- Purpose: holds a cable harness where it leaves a conduit, so that its twist and pull never reach the plugs beyond.
- Datum: the conduit's axis (z), on top of a 1.5 mm sheet that carries the conduit's fitting.
- Fixing: two of the fitting's M3 screws, from below, at (12.4, ±12.4).
- A liner of Ø27.7 comes down through the sheet to z = −3.5.
- The harness is a bundle of Ø25. At one of the two places where the part is used, two in-line plugs begin at z = −48 and must be held too.
- Cable ties are 4.8 mm wide.
- Room: at one place it hangs in a Ø42.5 hole about the same axis.
- The harness twists at every move of a robot arm, indoors.
- 3,000 a year.

A foot under the sheet and a leg beside the harness make one bent strip: 1.5 mm DC01, laser-cut, rounded along its edges, bent once and zinc plated.

The foot has two holes for the M3 screws and a Ø28.4 cut-out, so the liner turns free in it. Its corners reach 20.9 mm from the axis, inside the hole's 21.25 mm.

The leg is 14 mm wide and its inner face stands 18 mm off the axis. The Ø25 bundle lies against it, only 5.5 mm off centre. It runs down to z = −59, past the start of the plugs.

Two pairs of notches, 6 mm high and 1.5 mm deep, keep the ties from sliding. One pair at z = −23 holds the bundle and one at −52 holds the plugs.

The ties and the harness work on the leg's edges at every twist. Left sharp from the laser, these could cut the ties and chafe the leads. So all edges of the leg and its notches are deburred and rounded to about 0.3 mm on the flat blank, before it is bent and plated.

The model, in FreeCAD:

```python
"""Harness anchor. Hangs on two of the fitting's screws. The harness is tied to it, so that it twists along the conduit and not at its plugs. Origin: on the conduit's axis, on top of the sheet."""

import FreeCAD as App
import Part
from FreeCAD import Vector
from math import cos, radians, sin


def circle_of(d, count, start=0.0):
    return [(d / 2 * cos(radians(start + 360 * k / count)), d / 2 * sin(radians(start + 360 * k / count))) for k in range(count)]


def both_sides(*spots):
    return [(x, side * y) for x, y in spots for side in (-1, 1)]


CLEAR = {3: 3.4, 4: 4.5, 5: 5.5, 8: 9}
SHEET = 1.5
FITTING_BORE = 28
FITTING_PCD = 35
ANCHOR_X, ANCHOR_W, ANCHOR_L, ANCHOR_NOTCH = 18, 14, 59, (1.5, 6)  # harness anchor, from the conduit's axis and the top of the sheet
BUNDLE_TIE_Z = -23
PLUG_TIE_Z = -52
FITTING_SCREWS = circle_of(FITTING_PCD, 4, 45)
CENTRE = [(0, 0)]


def prism(points, direction):
    return Part.Face(Part.makePolygon([*points, points[0]])).extrude(direction)


def rounded(solid, r, middles):
    """Rounds the edges that have their middles at these points."""
    edges = [e for e in solid.Edges if any(e.CenterOfMass.distanceToPoint(m) < 0.001 for m in middles)]
    return solid.makeFillet(r, edges)


def mirrored(half):
    """A whole outline from its half on the +y side."""
    return [*half, *[(x, -y) for x, y in half[::-1]]]


def drilled(solid, z, spots, d, depth):
    """Holes down from the height z."""
    return solid.cut([Part.makeCylinder(d / 2, depth, Vector(x, y, z - depth)) for x, y in spots])


def folded(path, t, width):
    """A strip of sheet whose inner face runs up and then along the path (x, z), bending left."""
    (x0, z0), (x1, z1), (x2, z2) = path
    outer = [(x2, z2 + t), (x1 + t, z1 + t), (x0 + t, z0)]
    strip = prism([Vector(x, -width / 2, z) for x, z in path + outer], Vector(0, width, 0))
    strip = rounded(strip, t, [Vector(x1, 0, z1)])
    return rounded(strip, 2 * t, [Vector(x1 + t, 0, z1 + t)])


ANCHOR_PATH = [(ANCHOR_X, -ANCHOR_L), (ANCHOR_X, -2 * SHEET), (ANCHOR_X - 3, -2 * SHEET)]
ANCHOR_FOOT = [(ANCHOR_X - 2, 13.5), (13.5, 16), (8, 16)]

# The edges of the leg and its notches are drawn square; they are rounded to about 0.3 mm on the flat blank, before bending and plating
deep, high = ANCHOR_NOTCH
foot = prism([Vector(x, y, -2 * SHEET) for x, y in mirrored(ANCHOR_FOOT)], Vector(0, 0, SHEET))
foot = rounded(foot, 2, [Vector(x, y, -1.5 * SHEET) for x, y in both_sides(ANCHOR_FOOT[-1])])

anchor = folded(ANCHOR_PATH, SHEET, ANCHOR_W).fuse(foot).removeSplitter()
anchor = drilled(anchor, -SHEET, CENTRE, FITTING_BORE + 0.4, SHEET)
anchor = drilled(anchor, -SHEET, FITTING_SCREWS[::3], CLEAR[3], SHEET)
for z, y in both_sides((BUNDLE_TIE_Z, ANCHOR_W / 2), (PLUG_TIE_Z, ANCHOR_W / 2)):
    notch = Part.makeBox(SHEET, 2 * deep, high, Vector(ANCHOR_X, y - deep, z - high / 2))
    corners = [Vector(ANCHOR_X + SHEET / 2, y + i * deep, z + j * high / 2) for i in (-1, 1) for j in (-1, 1)]
    anchor = anchor.cut(rounded(notch, 0.5, corners))

result = anchor.removeSplitter()
Part.show(result)
```
